Each propeller of a small quadcopter runs in a ring that guards people and guides the air. Heights are from the arm's flat top face, radii from the motor axis.

- The ring's support is clamped between arm and motor by the motor's M2 x 8 screws, on a circle of 9 to 12 mm. The arm is 3 mm thick, and the screws should enter the motor by 2 mm.
- A 4.6 mm hole clears the shaft clip.
- The propeller is 76.2 mm across and sits 13.5 mm above the motor's foot. Tip gap: 1 to 2.5 mm.
- Three motor leads run inward along the arm.
- Neighbours leave a radius of 42.8 mm.
- The motor's foot reaches 100 °C.
- A 10 cm nose drop of the 500 g craft may press a ring with up to 65 N.
- The motor, 20 mm across, must pass through the ring's support when a ring is changed.
- Yearly need: 1,200

Knocks and heat rule here, so I mould the ring, spokes and hub as one piece in PA6. It has no print layers to split, and 1,200 a year can carry a tool.

The hub is 3 mm thick, which leaves 8 − 3 − 3 = 2 mm of screw in the motor. The bore is 80 mm at its throat: 1.9 mm of tip gap, and 1.1 mm at the bosses where the spokes land. The wall is up to 1.5 mm thick, with a bead below and a flared lip above, 42.5 mm in radius.

Three spokes stay flat to a radius of 26.5 mm, then climb at 45° and meet the wall 14.2 mm up. The motor fits between them. A notch 32 x 12 mm passes the leads.

The bore drafts 1° both ways from the spokes' ends, where the mould parts. Slides form the outside between bead and lip.

The thin ring is soft: I estimate that 5 N on its rim closes the tip gap. The drop is to be tested.

The model, in FreeCAD:

```python
"""Duct. Ring, spokes and hub in one piece; the notch for the motor's leads faces -x."""

import math
import FreeCAD as App
import Part
from FreeCAD import Vector

MOTOR_PCD_MIN, MOTOR_PCD_MAX, MOTOR_SCREW_ANGLE = 9, 12, 45
SHAFT_HOLE = 4.6
SEAT_D = 17
M2_CLEAR = 2.2
DUCT_BORE, DUCT_H, DUCT_WALL = 80, 33, 1.5
DUCT_DRAFT = 1  # the bore widens both ways from the spokes' ends, where the mould parts
FLARE, FLARE_H, LIP_T, LIP_R = 1.3, 14, 1.2, 0.4
BEAD, BEAD_H = 0.8, 1.2
NOTCH_W, NOTCH_H, NOTCH_R = 32, 12, 2
HUB_T, HUB_FILLET = 3, 2  # a motor's M2 x 8 screws pass arm and hub, and enter it by 2
SPOKES, SPOKE_W, SPOKE_END_W, SPOKE_EDGE_R = 3, 5.4, 4, 0.8
SPOKE_KNEE, SPOKE_KNEE_R, SPOKE_SLOPE = 26.5, 4, 45  # of its middle line
SPOKE_BOSS_D, SPOKE_BOSS_TOP_D, SPOKE_BOSS_H, SPOKE_ROOT_R = 9, 7.2, 0.8, 0.5
THROAT_Z = HUB_T / 2 + (DUCT_BORE / 2 - SPOKE_BOSS_H - SPOKE_KNEE) * math.tan(math.radians(SPOKE_SLOPE))
Z = Vector(0, 0, 1)


def radius_of(point):
    """A point's distance from the z axis."""
    return math.hypot(point.x, point.y)


def around(shape, count, start_angle=0):
    """Copies of a shape, evenly turned about the z axis."""
    return [shape.rotated(Vector(), Z, start_angle + i * 360 / count) for i in range(count)]


def motor_face():
    """The shaft's hole and the four radial slots of a motor seat."""
    near, far, r = MOTOR_PCD_MIN / 2, MOTOR_PCD_MAX / 2, M2_CLEAR / 2
    slot = Part.Face(Part.Wire([
        Part.LineSegment(Vector(near, -r, 0), Vector(far, -r, 0)).toShape(),
        Part.Arc(Vector(far, -r, 0), Vector(far + r, 0, 0), Vector(far, r, 0)).toShape(),
        Part.LineSegment(Vector(far, r, 0), Vector(near, r, 0)).toShape(),
        Part.Arc(Vector(near, r, 0), Vector(near - r, 0, 0), Vector(near, -r, 0)).toShape(),
    ]))
    hole = Part.Face(Part.Wire(Part.makeCircle(SHAFT_HOLE / 2)))
    return Part.Compound([hole] + around(slot, 4, MOTOR_SCREW_ANGLE))


def spider_solid():
    """The hub of a duct and its spokes, the first along +x: flat from the hub, then up to the wall."""
    end, slope = (DUCT_BORE + DUCT_WALL) / 2, math.radians(SPOKE_SLOPE)
    middle = HUB_T / 2 + (end - SPOKE_KNEE) * math.tan(slope)
    rise = HUB_T / 2 / math.cos(slope)
    y = -SPOKE_W / 2

    # both sides of the knee bend about one centre
    centre = Vector(SPOKE_KNEE - SPOKE_KNEE_R * math.tan(slope / 2), y, HUB_T / 2 + SPOKE_KNEE_R)
    low, high = [
        [centre + Vector(math.sin(a), 0, -math.cos(a)) * r for a in (0, slope / 2, slope)]
        for r in (SPOKE_KNEE_R + HUB_T / 2, SPOKE_KNEE_R - HUB_T / 2)
    ]
    side = Part.Wire(
        Part.makePolygon([high[0], Vector(0, y, HUB_T), Vector(0, y, 0), low[0]]).Edges
        + [Part.Arc(*low).toShape()]
        + Part.makePolygon([low[2], Vector(end, y, middle - rise), Vector(end, y, middle + rise), high[2]]).Edges
        + [Part.Arc(*high).toShape()]
    )
    plan = Part.makePolygon([
        Vector(0, -SPOKE_W / 2, 0), Vector(end, -SPOKE_END_W / 2, 0),
        Vector(end, SPOKE_END_W / 2, 0), Vector(0, SPOKE_W / 2, 0), Vector(0, -SPOKE_W / 2, 0),
    ])
    spoke = Part.Face(side).extrude(Vector(0, SPOKE_W, 0)).common(Part.Face(plan).extrude(Z * DUCT_H))

    spider = Part.makeCylinder(SEAT_D / 2, HUB_T).fuse(around(spoke, SPOKES)).removeSplitter()
    corners = [e for e in spider.Edges
               if abs(e.CenterOfMass.z - HUB_T / 2) < 0.01 and radius_of(e.CenterOfMass) < SEAT_D]
    spider = spider.makeFillet(HUB_FILLET, corners)
    across = [isinstance(e.Curve, Part.Line)
              and abs(radius_of(e.Vertexes[0].Point) - radius_of(e.Vertexes[-1].Point)) < 0.01
              for e in spider.Edges]
    return spider.makeFillet(SPOKE_EDGE_R, [e for e, skip in zip(spider.Edges, across) if not skip])


def flare_edges(start, end, tangent, side):
    """The arc of a flare and the round at its lip, and where that meets the top; side is 1 outside, -1 inside."""
    chord = end - start
    normal = Vector(tangent.z, 0, -tangent.x).normalize()
    radius = chord.Length ** 2 / (2 * normal.dot(chord))
    centre = start + normal * radius
    z = DUCT_H - LIP_R
    x = centre.x - math.sqrt((radius + side * LIP_R) ** 2 - (z - centre.z) ** 2)
    middle = Vector(x, 0, z)
    out = (centre - middle).normalize() * side
    touch, top = middle + out * LIP_R, middle + Z * LIP_R
    halfway = centre + (start + touch - centre * 2).normalize() * radius
    flare = Part.Arc(start, halfway, touch).toShape()
    lip_round = Part.Arc(touch, middle + (out + Z).normalize() * LIP_R, top).toShape()
    return [flare, lip_round], top


inner, outer, draft = DUCT_BORE / 2, DUCT_BORE / 2 + DUCT_WALL, math.tan(math.radians(DUCT_DRAFT))
flare_z, lip = DUCT_H - FLARE_H, inner + FLARE
neck = Vector(inner + (flare_z - THROAT_Z) * draft, 0, flare_z)
spider, slots = spider_solid(), motor_face()

shoulder = Vector(outer, 0, flare_z)
outside, top_outside = flare_edges(shoulder, Vector(lip + LIP_T, 0, DUCT_H), Z, 1)
inside, top_inside = flare_edges(neck, Vector(lip, 0, DUCT_H), Vector(draft, 0, 1), -1)
wall = Part.Wire(
    Part.makePolygon([
        neck, Vector(inner, 0, THROAT_Z), Vector(inner + THROAT_Z * draft, 0, 0),
        Vector(outer + BEAD, 0, 0), Vector(outer + BEAD, 0, BEAD_H),
        Vector(outer, 0, BEAD_H + BEAD / 2), shoulder,
    ]).Edges
    + outside
    + [Part.LineSegment(top_outside, top_inside).toShape()]
    + inside[::-1]
)
duct = Part.Face(wall).revolve(Vector(), Z, 360)
duct = duct.rotated(Vector(), Z, 180)  # the seam falls in the notch

notch = Part.makeBox(DUCT_BORE, NOTCH_W, NOTCH_H, Vector(-DUCT_BORE, -NOTCH_W / 2, 0))
notch = notch.fuse(Part.makeBox(DUCT_BORE, NOTCH_W + 4 * NOTCH_R, 2 * NOTCH_R,
                                Vector(-DUCT_BORE, -NOTCH_W / 2 - 2 * NOTCH_R, -2 * NOTCH_R))).removeSplitter()
notch = notch.makeFillet(NOTCH_R, [e for e in notch.Edges if e.Length > DUCT_BORE - 0.01
                                   and abs(e.CenterOfMass.y) < NOTCH_W / 2 + NOTCH_R])
duct = duct.cut(notch).fuse(spider).removeSplitter()

boss = Part.makeCone(SPOKE_BOSS_D / 2, SPOKE_BOSS_TOP_D / 2, SPOKE_BOSS_H + DUCT_WALL / 4,
                     Vector(inner + DUCT_WALL / 4, 0, THROAT_Z), Vector(-1, 0, 0))
duct = duct.fuse(around(boss, SPOKES)).removeSplitter()
boss_tops = [f for f in duct.Faces
             if isinstance(f.Surface, Part.Plane) and len(f.Wires) > 1 and f.CenterOfMass.z < flare_z]
duct = duct.makeFillet(SPOKE_ROOT_R, [e for top in boss_tops for w in top.Wires
                                      if not w.isSame(top.OuterWire) for e in w.Edges])
duct = duct.cut(slots.extrude(Z * HUB_T))

result = duct
Part.show(result)
```
